This part fixes a toggle latch to a case and carries the lever's two pivots. Datum: the panel face, and the pivot axis 8.1 mm above it; x runs back towards the handle.

- Two screws, M4 or 3.5 mm countersunk, at x = 1 and x = 19 on the centre line. Heads may stand no higher than 3.5 mm above the panel, as a barrel swings over them.
- The lever's arms are 16.2 mm over their outsides and have a 4.7 mm nose radius about the axis. They turn through more than half a circle.
- Each pivot pin has a 4.6 mm bearing, 2.4 mm long between its head and the arm.
- Shut, the arms' heels must land on a stop 2.0 mm above the panel, at x = 20 to 24 and 6.1 to 8.1 mm either side of centre.
- A wire eye comes close in front: above the floor, stay behind x = -7.

The pull is 980 N forwards, half on each pivot. Vans and stores, some rain. 300,000 a year.

The stop height settles the strip: a 2 mm floor is itself the stop, so the part is one piece of 2 mm S355, stamped in a progressive die and zinc plated. The floor runs back to x = 26, beyond the heels.

Two ears are bent up 16.6 mm apart, which leaves 0.2 mm beside each arm. The inside bend radius is 1.6 mm, wide enough for the strip and, with the lever centred, just clear of the arms' noses. The ears are 11 mm wide with round tops. In their own plane they see little: 490 N × 4.5 mm on 40 mm³ is 55 MPa. The 4.8 mm holes give the pins 0.2 mm of play.

Behind each ear a relief with 2 mm corners cuts in past the start of the bend, so that the ear folds without tearing the floor. Those corners are the weak spot and may yield locally at full load. The countersinks are 7 mm wide and leave a 0.9 mm land. An M4 head stands up to 1.2 mm proud, still under the barrel.

The part in build123d (millimetres):

```python
"""Base."""

from build123d import *

T = 2  # sheet of base and lever
SCREW_HOLE, COUNTERSINK = 4.8, 7
PIVOT_Z = 8.1
EAR_R, EAR_GAP = 5.5, 16.6
EAR_BEND_R = 1.6  # wide enough for the strip not to crack
EAR_HOLE = 4.8
BASE_REAR, BASE_W, BASE_CORNER_R = 26, 16.6, 1.5
RELIEF_Y, RELIEF_END, RELIEF_R = 5.8, 10.5, 2  # its round corner cuts in past the start of the ears' bends
BASE_HOLE_X, BASE_HOLE_PITCH = 1, 18


def near(vertices, *points):
    return [vertices.sort_by_distance(point)[0] for point in points]


BASE_HOLES = [(BASE_HOLE_X, 0), (BASE_HOLE_X + BASE_HOLE_PITCH, 0)]


def base_plan(ear):
    """The base from above, with ears that reach this far from the middle."""
    root, relief = (EAR_R, RELIEF_Y), [(EAR_R + 1.5 * RELIEF_R, RELIEF_Y), (RELIEF_END, BASE_W / 2)]
    with BuildSketch() as plan:
        Polygon((-EAR_R, 0), (BASE_REAR, 0), (BASE_REAR, BASE_W / 2), *relief[::-1], root, (EAR_R, ear), (-EAR_R, ear), align=None)
        fillet(near(plan.vertices(), root, *relief), RELIEF_R)
        fillet(near(plan.vertices(), (BASE_REAR, BASE_W / 2)), BASE_CORNER_R)
        mirror(about=Plane.XZ)
    return plan.sketch


neck = Plane.YZ.offset(EAR_R + RELIEF_R)
with BuildPart() as base:
    with BuildSketch(neck):
        RectangleRounded(EAR_GAP + 2 * T, 3 * PIVOT_Z, EAR_BEND_R + T, align=(Align.CENTER, Align.MIN))
        offset(amount=-T, mode=Mode.SUBTRACT)
    extrude(amount=-BASE_REAR)
    with BuildSketch(neck):
        Rectangle(BASE_W, T, align=(Align.CENTER, Align.MIN))
    extrude(amount=BASE_REAR)
    extrude(base_plan(EAR_GAP), PIVOT_Z, dir=(0, 0, 1), mode=Mode.INTERSECT)
    with BuildSketch(Plane.XZ.offset(EAR_GAP / 2), Plane.XZ.offset(-EAR_GAP / 2 - T)), Locations((0, PIVOT_Z)):
        Circle(EAR_R)
        split(bisect_by=Plane.ZX.offset(PIVOT_Z))
    extrude(amount=T)
    with Locations(Plane.XZ), Locations((0, PIVOT_Z)):
        Hole(EAR_HOLE / 2)
    with Locations((0, 0, T)), Locations(BASE_HOLES):
        CounterSinkHole(SCREW_HOLE / 2, COUNTERSINK / 2, counter_sink_angle=90)

result = base.part
```
